- Upper floor of a quadcopter body: clamps four arm roots from above and carries circuit boards and the tail.
- Positions from the craft's centre, x toward the nose.
- M3 screws come from below at (±20.4, ±22.7) and on a 30.5 mm square. They are tightened to 0.6 N m from below, with nothing held on top.
- The 30.5 mm screws continue up through the boards; around them nothing may stand more than 0.5 mm above this part.
- Arms lie flat against its underside, so nothing may project there.
- Two 3 mm dowels rise 1.6 mm into it at (±6.5, 0), and must not come through to the boards.
- Other boards: M3 on a 20 mm square at the centre; M2 on 20 and 25.5 mm squares about x = −53.5.
- 5 mm posts, M3, at (−30.3, ±15) and (−77.3, ±15.8).
- One arm's root can bring 12.7 N m in a crash, shared with a plate below.
- Antennas and wires leave at the tail.
- Make 3,000 a year.

Screws that tighten from one side need captive nuts. I rout the plate from 2.5 mm carbon laminate and give it eight 4.2 mm seats for bought broaching nuts, pressed in from above so that each screw pulls its nut home.

Four nuts sit on ears over the arms. The four under the boards have a 1 mm flange, sunk in pockets 6.5 mm wide and 0.8 mm deep, so only 0.2 mm stands proud. The web left below is 1.7 mm and the nut's shank 1.4 mm, so the nut can't touch the arm.

The dowel seats are 3.03 mm wide and 1.8 mm deep from below. They are blind, and 0.7 mm of laminate keeps the dowels away from the boards. The plate is therefore cut from both faces, with dowel and nut seats in the same set-up so that they agree.

Behind the ears the plate narrows to the tail posts. Windows between the transmitter's holes save mass, and small slots at the tail hold antennas. The two 1.6 mm tie holes are at (0, ±21.7), where the front and rear arms part: the arms' edges meet at y = ±20.5 and the plate reaches ±23.9, so each hole clears the arms by 0.3 mm and leaves 1.4 mm of laminate for a tie to loop round. Farther forward, at (6.5, ±21.3), their centres would lie 2 mm inside the edges of the arms, which would close them from below, so no tie could pass.

CAD program (CadQuery, mm):

```python
"""Rear plate."""

import math

import cadquery as cq

FLOOR_T = 2.5
M3_HOLE = 3.2
LEAD_IN = 0.3  # on the seats of nuts and pins
M2_HOLE = 2.2
NUT_POCKET_D = 6.5
NUT_POCKET_DEPTH = 0.8  # the web below stays thicker than the shank is long, also in the thinnest sheet
NUT_SEAT = 4.2
REAR_POST = (-30.3, 15)
TAIL_POST = (-77.3, 15.8)
STACK = 30.5  # flight controller and speed controller, M3
SMALL_STACK = 20  # small boards, M3
VTX_SQUARES = (20, 25.5)  # video transmitter, M2
VTX_X = -53.5
WHEELBASE = 315
MOTOR_BEARING = math.radians(54)  # from the nose, seen from the centre
MOTOR = cq.Vector(math.cos(MOTOR_BEARING), math.sin(MOTOR_BEARING)) * (WHEELBASE / 2)
ROOT = cq.Vector(STACK / 2, STACK / 2)
ARM_WAY = (MOTOR - ROOT).normalized()
BOLT_PITCH = 9
BOLT = ROOT + ARM_WAY * BOLT_PITCH
PIN_X = 6.5
PIN_SLIP = 3.03  # in the plates
PIN_SEAT_DEPTH = 1.8  # blind, under the rear plate
WINDOW_R = 0.8
REAR_PLATE = [(16.5, 0, 10), (24.5, 13, 20), (30, 26, 7), (21, 32.5, 6), (0, 20.5, 22), (-20, 32, 6), (-34, 17.2, 28), (-67.5, 17.2, 6),
              (-72, 19.3, 5), (-80.7, 19.3, 3), (-82.7, 3.8, 1.5), (-77.5, 0, 2)]
KITE_WINDOW = [(-52.8, 0, WINDOW_R), (-68, 7.6, 1.5), (-72.6, 0, 3)]  # half
VENT_WINDOW = [(-44.8, 2.2, WINDOW_R), (-50.3, 11.8, 2), (-60, 11.8, WINDOW_R)]
LEAD_WINDOW = [(-26.3, 0, 1.5), (-29.4, 4.2, 1.5), (-32.5, 0, 1.5)]  # half
ANTENNA_SLOT = (-78.3, 6)
ANTENNA_SLOT_L = 3.4
ANTENNA_SLOT_W = 1.8
TIE_HOLE = (0, 21.7)  # where front and rear arms part, which would close it elsewhere
TIE_HOLE_D = 1.6


def mirrored(half):
    """The whole outline from its half on +y."""
    return half + [(x, -y, r) for x, y, r in reversed(half) if y]


def flipped(corners):
    """The same outline on the other side of the x axis."""
    return [(x, -y, r) for x, y, r in reversed(corners)]


def pair(x, y):
    return [(x, y), (x, -y)]


def square(side, x=0):
    return pair(x + side / 2, side / 2) + pair(x - side / 2, side / 2)


def profile(corners):
    """A polygon with each corner rounded to its own radius."""
    outline = cq.Wire.makePolygon([cq.Vector(x, y, 0) for x, y, _ in corners], close=True)
    face = cq.Face.makeFromWires(outline)
    for x, y, radius in corners:
        corner = min(face.Vertices(), key=lambda v: (v.Center() - cq.Vector(x, y, 0)).Length)
        face = face.fillet2D(radius, [corner])
    return cq.Workplane("XY").add(face.outerWire()).toPending()


SHORT_POSTS = pair(*REAR_POST) + pair(*TAIL_POST)
BOLTS = pair(BOLT.x, BOLT.y) + pair(-BOLT.x, BOLT.y)
PINS = [(PIN_X, 0), (-PIN_X, 0)]

plate = profile(mirrored(REAR_PLATE)).extrude(FLOOR_T)
for window in (mirrored(KITE_WINDOW), mirrored(LEAD_WINDOW), VENT_WINDOW, flipped(VENT_WINDOW)):
    plate = plate.cut(profile(window).extrude(FLOOR_T))

plate = (
    plate.faces(">Z").workplane(origin=(0, 0, 0))
    .pushPoints(pair(*ANTENNA_SLOT)).slot2D(ANTENNA_SLOT_L, ANTENNA_SLOT_W, 90).cutThruAll()
    .pushPoints(SHORT_POSTS + square(SMALL_STACK)).hole(M3_HOLE)
    .pushPoints(square(STACK)).cboreHole(NUT_SEAT, NUT_POCKET_D, NUT_POCKET_DEPTH)
    .pushPoints([(x, y, 0) for x, y in BOLTS] + [(x, y, -NUT_POCKET_DEPTH) for x, y in square(STACK)])
    .cskHole(NUT_SEAT, NUT_SEAT + 2 * LEAD_IN, 90)
    .pushPoints([spot for side in VTX_SQUARES for spot in square(side, VTX_X)]).hole(M2_HOLE)
    .pushPoints(pair(*TIE_HOLE)).hole(TIE_HOLE_D)
)

result = (
    plate.faces("<Z").workplane(origin=(0, 0, 0))
    .pushPoints(PINS).cskHole(PIN_SLIP, PIN_SLIP + 2 * LEAD_IN, 90, PIN_SEAT_DEPTH)
)
```
